Close the top of a steering bearing against dust. The bearing sits in a steel housing of 80 mm outside diameter, bored to a tight 62 mm seat (61.97 mm) that is open at the top. Counted from the housing's top face, the bearing ends 5 mm below, and the kingpin, with a lock nut 44 mm across, stands up to 7 mm above and turns up to 59 degrees. At least 40 mm are free overhead. The cap carries no load, works indoors and should come off when the nut is serviced; 180 are needed a year.

With no load to carry, the cap only has to stay put and clear what turns inside. It is turned from aluminium 6061-T6, in one piece.

A spigot 4 mm long presses into the open end of the bearing seat, so the housing needs no threads or extra machining. At 62.06 mm it has 0.09 mm of interference, and it stops 1 mm short of the bearing. A 70 mm rim rests on the housing's face and sets the depth. Its straight side, 16 mm high, can be gripped to work the cap off again.

The 54 mm hollow leaves 5 mm round the nut. Its ceiling is 15 mm above the face, 8 mm clear of the kingpin, under a 4 mm roof. The outside is anodised black. The spigot is masked, since the coat would change the fit.

CAD program (CadQuery, mm):

```python
"""Kingpin cap."""

import cadquery as cq

TAPER = (30, 62, 21.25)  # bearing 32206

seat = TAPER[1] / 2

result = (
    cq.Workplane("XZ")
    .polyline(
        [
            (27, -4),
            (seat - 0.5, -4),
            (seat + 0.03, -3),
            (seat + 0.03, 0),
            (35, 0),
            (35, 16),
            (32, 19),
            (0, 19),
            (0, 15),
            (27, 15),
        ]
    )
    .close()
    .revolve(360, (0, 0, 0), (0, 1, 0))
)
```
